- This part joins three planets of a 4:1 gear stage to the sun of the next stage. Peak torque is 8.4 N m, at up to 800 rpm, in grease.
- Zero is its face toward the planets; plus is toward the output.
- Planets: 13 mm across, 6.8 mm wide, on needle cages 7 mm long, around pins of 4 × 10 mm on a 24 mm circle. They need about 0.2 mm of end play.
- A separate ring, 32 mm across and 1.2 mm thick, holds the pins' far ends. Its three M2 screws sit on the same circle, midway between the pins.
- The driving sun, 13 mm across, turns in the middle up to -0.5.
- Next sun: a spline of 24 teeth, module 0.5, 12.3 mm across, from 0 to +2.5, with a shoulder at +2.5.
- Another plate turns at +3.0.
- The surrounding ring gear leaves 35 mm.
- Make 1,500 a year.

Each pin carries 8.4 / (3 × 0.012) = 233 N, so both its ends need support. A 2.5 mm disc holds one end, and three posts carry the ring that holds the other.

The posts are 7 mm long. That is the needle cage's length and 0.2 mm more than a planet, so they set the end play without shims. They are 5 mm thick, stand midway between the pins, and clear planets and sun by 3 mm.

I turn the piece from heat-treated 42CrMo4 with a collar on it, and the mill leaves three posts of that collar. Posts and disc are then one piece. The spline is broached through; at peak its teeth see about 55 MPa.

The pins press 2 mm deep, against a shoulder left by a 3.4 mm through hole, which also lets them be pushed out. Their holes are reamed in one holding, to a position of 0.012 mm. Six 4.5 mm holes let grease through the disc.

The model, in FreeCAD:

```python
"""First carrier. The brief's zero, the disc's face toward the planets, lies at z = 29.4; +z is toward the output."""

import math
import FreeCAD as App
import Part
from FreeCAD import Vector

PRESS = 0.02  # on the diameter
EDGE = 0.2
PITCH = {1.6: 0.35, 2: 0.4, 2.5: 0.45, 3: 0.5, 4: 0.7}  # ISO metric coarse
POST1_TAP = (2, 4.6, 5.4)
NEEDLE_CAGE = (4, 7, 7)
MODULE, PRESSURE_ANGLE = 0.5, 20
ROOT_FILLET = 0.4 * MODULE
THINNING = 0.01
SUN_TEETH = 24
PLANET1_TEETH = 24
PLANETS = 3
PINS1 = (MODULE * (SUN_TEETH + PLANET1_TEETH), PLANETS, 0)
PIN1 = (4, 10)  # ISO 8734
PIN1_SEAT_D = PIN1[0] - PRESS
SPLINE_BORE = 11.4
SPLINE_D = 12.3
CARRIER1_D, CARRIER1_Z = 32, (29.4, 31.9)
POSTS1, POST1_D = (PINS1[0], PLANETS, 60), 5  # the posts are milled out of a collar
POST1_END_Z = CARRIER1_Z[0] - NEEDLE_CAGE[2]
PIN1_DEPTH, PIN1_STOP_D = 2, 3.4
GREASE_WAYS, GREASE_WAY_D = (PINS1[0], 2 * PLANETS, 30), 4.5


def corners(section):
    """The corners of a closed section, with its chamfers cut."""
    points = []
    for before, here, after in zip([section[-1], *section], section, [*section[1:], section[0]]):
        if len(here) == 2:
            points.append(here)
            continue
        for other in (before, after):
            share = here[2] / math.dist(here[:2], other[:2])
            points.append(tuple(a + share * (b - a) for a, b in zip(here[:2], other)))
    return points


def turned(section):
    points = [Vector(r, 0, z) for r, z in corners(section)]
    face = Part.Face(Part.makePolygon([*points, points[0]]))
    return face.revolve(Vector(0, 0, 0), Vector(0, 0, 1), 360)


def polar(radius, angle, z=0):
    return Vector(radius * math.cos(math.radians(angle)), radius * math.sin(math.radians(angle)), z)


def places(circle, z):
    """The places round a hole circle on the face at z."""
    diameter, count, first = circle
    return [polar(diameter / 2, first + k * 360 / count, z) for k in range(count)]


def bore_tool(*steps):
    """What a hole takes away above a rear face: (diameter, depth) from the mouth up."""
    return turned([(0, 0), *((d / 2, depth) for d, depth in steps), (0, steps[-1][1])])


def seat_hole(d, depth):
    return bore_tool((d + 2 * EDGE, 0), (d, EDGE), (d, depth))


def tapped_hole(thread, depth, drilled):
    core = thread - PITCH[thread]
    return bore_tool((thread, 0), (thread, depth), (core, depth), (core, drilled))


def root_d(teeth):
    return MODULE * (teeth - 2.5)


def flank(teeth, root, tip, thinning, count=3):
    """An involute flank from the root fillet to the tip: (radius, degrees from the middle of the tooth)."""
    pitch, slope = MODULE * teeth / 2, math.radians(PRESSURE_ANGLE)
    base = pitch * math.cos(slope)
    foot = max(base, root / 2 + ROOT_FILLET)
    involute = lambda a: math.tan(a) - a
    half = (math.pi * MODULE / 2 - thinning) / (2 * pitch) + involute(slope)
    radii = [foot + (tip / 2 - foot) * k / (count - 1) for k in range(count)]
    return [(r, math.degrees(half - involute(math.acos(min(1, base / r))))) for r in radii]


def toothed(teeth, root, tip, thinning, start, end):
    """A prism of involute teeth, with one tooth on +x."""
    side, step = flank(teeth, root, tip, thinning), 360 / teeth
    arcs = []
    for middle in (k * step for k in range(teeth)):
        up, down = ([polar(r, middle + way * a, start) for r, a in side] for way in (-1, 1))
        arcs += [
            Part.Arc(*up),
            Part.Arc(up[-1], polar(tip / 2, middle, start), down[-1]),
            Part.Arc(*reversed(down)),
            Part.Arc(down[0], polar(root / 2, middle + step / 2, start), polar(side[0][0], middle + step - side[0][1], start)),
        ]
    profile = Part.Wire([arc.toShape() for arc in arcs])
    return Part.Face(profile).extrude(Vector(0, 0, end - start))


SPLINE_FORM = (SUN_TEETH, root_d(SUN_TEETH), SPLINE_D - PRESS, THINNING)  # the broach for both suns' splines
CARRIER1_SECTION = [
    (SPLINE_BORE / 2, CARRIER1_Z[0], EDGE), (CARRIER1_D / 2, CARRIER1_Z[0], EDGE),
    (CARRIER1_D / 2, CARRIER1_Z[1], EDGE), (SPLINE_BORE / 2, CARRIER1_Z[1], EDGE),
]  # fmt: skip

carrier = turned(CARRIER1_SECTION)
posts = [Part.makeCylinder(POST1_D / 2, CARRIER1_Z[0] - POST1_END_Z, place) for place in places(POSTS1, POST1_END_Z)]
carrier = carrier.multiFuse(posts).removeSplitter()
carrier = carrier.cut(toothed(*SPLINE_FORM, *CARRIER1_Z))

thickness = CARRIER1_Z[1] - CARRIER1_Z[0]
for place in places(PINS1, CARRIER1_Z[0]):
    carrier = carrier.cut(seat_hole(PIN1_SEAT_D, PIN1_DEPTH).translated(place))
    carrier = carrier.cut(Part.makeCylinder(PIN1_STOP_D / 2, thickness, place))
for place in places(POSTS1, POST1_END_Z):
    carrier = carrier.cut(tapped_hole(*POST1_TAP).translated(place))
for place in places(GREASE_WAYS, CARRIER1_Z[0]):
    carrier = carrier.cut(Part.makeCylinder(GREASE_WAY_D / 2, thickness, place))

result = carrier
Part.show(result)
```
